This is the base of an upright chicken roaster: it stands on a grill grate, holds vegetables and carries a removable cup. Heights are from its underside, angles anticlockwise from the line through both handles.

- Cup: 77 mm across, with a hollow below, 6 mm deep, 29.8 mm in radius at its roof, flanks 30° from the axis. A 40 × 0.8 mm disc under the roof carries 25 N. The cup's edge then clears the floor by 0.4 mm.
- Lock: two opposed feet, 12 mm wide, reach radius 26.5 mm, 1.0 mm below the disc. Locked at 25°; released within 35° of turn.
- Two sprung pips at radius 25.5 mm, 90° from the feet: 1.5 mm tips, 45° flanks, to engage 0.3 mm.
- Handles: 4 mm rivets at height 33 mm, outside radius 146.5 mm, 28.5° either side of 0° and 180°; ears slope 36° from upright.
- Floor ring 70 mm wide beside the cup, 10% open, retaining 12 mm dice.
- Feet stay above the underside.
- 50,000 a year.

One drawn shell of 0.8 mm 304 stainless does it all: the sheet leaves 0.2 mm of the feet's 1.0 mm gap as play. The middle is pressed up 5.6 mm into a seat that fills the cup's hollow, with 0.3 mm a side at the 30° flanks, and lifts the feet clear of the grate.

Two slots are cut in the seat. Each entry is 15 mm wide and reaches radius 28 mm, 1.5 mm clear of the foot; the track beside it stops at 24 mm, so 2.5 mm of foot hooks under its lip after 26° of turn. Holes of 2.1 mm let the pips in by 0.3 mm.

The flat floor reaches radius 120 mm. Its 120 holes of 8 mm open 15% of the ring beside the cup, and no opening passes anything over 9.5 mm. All holes, including the 4.2 mm rivet holes, are pierced after the draw so that they stay round. The wall follows the ears' 36° up to a plain 300 mm rim.

The part in CadQuery (millimetres):

```python
"""Pan."""

from math import cos, radians, sin, tan
import cadquery as cq

PAN_T = 0.8  # the draw hardens the wall that carries the rivets
RIM_D, FLOOR_R, PAN_H, FLARE, PAN_CORNER = 300, 122.5, 38.5, 36, 5
HOLE_D, HOLE_PHASE = 8, 58
RINGS = {49: 16, 64: 20, 79: 24, 94: 28, 109: 32}  # radius: number of holes
SEAT_R, SEAT_H, SEAT_SLOPE, SEAT_CORNER = 29.5, 5.6, 30, 3  # the raised middle centres the cup and keeps its feet off the table
PLATE_D = 40
TAB_W = 12
FOOT_R = 26.5
LOCK_ANGLE, TWIST, TRACK_R, ENTRY_PLAY, PUNCH_CORNER = 25, 26, 24, 1.5, 0.5
PIP_D = 1.5
PIP_R = 25.5
CLICK_DEPTH = 0.3
CLICK_D, CLICK_ANGLE = PIP_D + 2 * CLICK_DEPTH, LOCK_ANGLE + 90
SIDES = (0, 180)
RIVET_D = 4
RIVET_Z, RIVET_ANGLE = 33, 28.5
RIVET_HOLE_D = RIVET_D + 0.2  # the set shank swells to fill it
WALL = cq.Plane(
    origin=(FLOOR_R + RIVET_Z * tan(radians(FLARE)), 0, RIVET_Z),
    xDir=(0, 1, 0),
    normal=(cos(radians(FLARE)), 0, -sin(radians(FLARE))),
)
FLANK = tan(radians(SEAT_SLOPE))
FLARE_RUN = tan(radians(FLARE))
SEAT_MITRE = PAN_T * tan(radians((90 - SEAT_SLOPE) / 2))
WALL_MITRE = PAN_T * tan(radians((90 - FLARE) / 2))
PAN_OUTSIDE = [
    (0, SEAT_H),
    (SEAT_R, SEAT_H),
    (SEAT_R + SEAT_H * FLANK, 0),
    (FLOOR_R, 0),
    (RIM_D / 2, (RIM_D / 2 - FLOOR_R) / FLARE_RUN),
]
PAN_INSIDE = [
    (0, SEAT_H + PAN_T),
    (SEAT_R + SEAT_MITRE, SEAT_H + PAN_T),
    (SEAT_R + SEAT_H * FLANK + SEAT_MITRE, PAN_T),
    (FLOOR_R - WALL_MITRE, PAN_T),
    (FLOOR_R + PAN_H * FLARE_RUN - PAN_T / cos(radians(FLARE)), PAN_H),
]
OUTSIDE_CORNERS = [SEAT_CORNER, SEAT_CORNER, PAN_CORNER]
INSIDE_CORNERS = [SEAT_CORNER + PAN_T, SEAT_CORNER - PAN_T, PAN_CORNER - PAN_T]
CUT_H = 2 * SEAT_H


def wall_section():
    """The section of the formed sheet."""
    rim = (RIM_D / 2, PAN_H)  # the rim is trimmed blunt
    points = PAN_OUTSIDE + [rim] + PAN_INSIDE[::-1]
    section = cq.Sketch().polygon(points + points[:1])
    corners = list(zip(PAN_OUTSIDE[1:4], OUTSIDE_CORNERS)) + list(zip(PAN_INSIDE[1:4], INSIDE_CORNERS))
    for (x, y), radius in corners:
        section = section.reset().vertices(cq.selectors.NearestToPointSelector((x, y, 0))).fillet(radius)
    return section.reset()


def lock_slot():
    """A wide entry for the foot and a track for its leg."""
    entry = (
        cq.Workplane("XY")
        .box(2 * FOOT_R, TAB_W + 2 * ENTRY_PLAY, CUT_H, centered=(False, True, False))
        .rotate((0, 0, 0), (0, 0, 1), LOCK_ANGLE + TWIST)
        .intersect(cq.Workplane("XY").circle(FOOT_R + ENTRY_PLAY).extrude(CUT_H))
    )
    twist, reach = radians(TWIST), 2 * TRACK_R
    track = (
        cq.Workplane("XY")
        .polyline([
            (-TAB_W / 2 / tan(twist), -TAB_W / 2),
            (reach, -TAB_W / 2),
            (reach * cos(twist), reach * sin(twist)),
        ])
        .close()
        .extrude(CUT_H)
        .rotate((0, 0, 0), (0, 0, 1), LOCK_ANGLE)
        .intersect(cq.Workplane("XY").circle(TRACK_R).extrude(CUT_H))
    )
    return (
        track.union(entry)
        .cut(cq.Workplane("XY").circle(PLATE_D / 2 - ENTRY_PLAY).extrude(CUT_H))
        .edges("|Z")
        .fillet(PUNCH_CORNER)
    )


def floor_openings():
    """Drain holes, and the lock's slots and click holes."""
    slot = lock_slot()
    openings = slot.union(slot.rotate((0, 0, 0), (0, 0, 1), 180))
    for radius, count in RINGS.items():
        holes = (
            cq.Workplane("XY")
            .polarArray(radius, HOLE_PHASE + 180 / count, 360, count)
            .circle(HOLE_D / 2)
            .extrude(CUT_H)
        )
        openings = openings.union(holes)
    clicks = cq.Workplane("XY").polarArray(PIP_R, CLICK_ANGLE, 360, 2).circle(CLICK_D / 2).extrude(CUT_H)
    return openings.union(clicks)


pan = (
    cq.Workplane("XZ")
    .placeSketch(wall_section())
    .revolve(360, (0, 0, 0), (0, 1, 0))
    .cut(floor_openings())
)

rivet_hole = cq.Workplane(WALL).circle(RIVET_HOLE_D / 2).extrude(2 * PAN_T, both=True)
for side in SIDES:
    for way in (-1, 1):
        pan = pan.cut(rivet_hole.rotate((0, 0, 0), (0, 0, 1), side + way * RIVET_ANGLE))

result = pan
```
